Each of our 300 robots a year needs a small plate on the side of its cast base for the machine's rating data.

- The base has two M4 threads, 28 mm apart on a level line. Their midpoint is the datum.
- The casting is flat for 20 mm beyond the datum toward the rear and 24 mm toward the front, and for 16 mm above it.
- Between the screw heads, which are 7.6 mm across, a field of at least 18 × 25 mm must stay free for the marking.
- Nothing loads the plate, but people brush past it and wipe it down, so no corner may scratch.
- It must stay legible and in place for the robot's life in an indoor packing hall.

With no load to carry, the plate only has to stay flat and fit the casting's flat patch. It is 40 × 30 mm: 20 mm either side of the datum, up to the end of the flat at the rear, and 15 mm up, which leaves 1 mm below the upper edge.

I cut it by laser from 1.5 mm S235, since a punch would need a tool for only 300 pieces. Tumbling breaks the edges, the corners have a radius of 2 mm, and paint keeps off rust.

Two 4.5 mm holes, 28 mm apart, give the M4 screws a little play over the cast base's threads. Each leaves 3.75 mm of metal to the plate's end. Between the heads remain 28 − 7.6 = 20.4 mm over the full 30 mm height, enough for the marking.

The model, in CadQuery:

```python
"""Rating plate."""

import cadquery as cq

TAG_W = 40
TAG_H = 30
TAG_T = 1.5
TAG_PITCH = 28
CLEARANCE = 4.5  # M4

result = (
    cq.Workplane("XY")
    .rect(TAG_W, TAG_H)
    .extrude(TAG_T)
    .edges("|Z")
    .fillet(2)
    .faces(">Z")
    .workplane()
    .rarray(TAG_PITCH, 1, 2, 1)
    .hole(CLEARANCE)
)
```
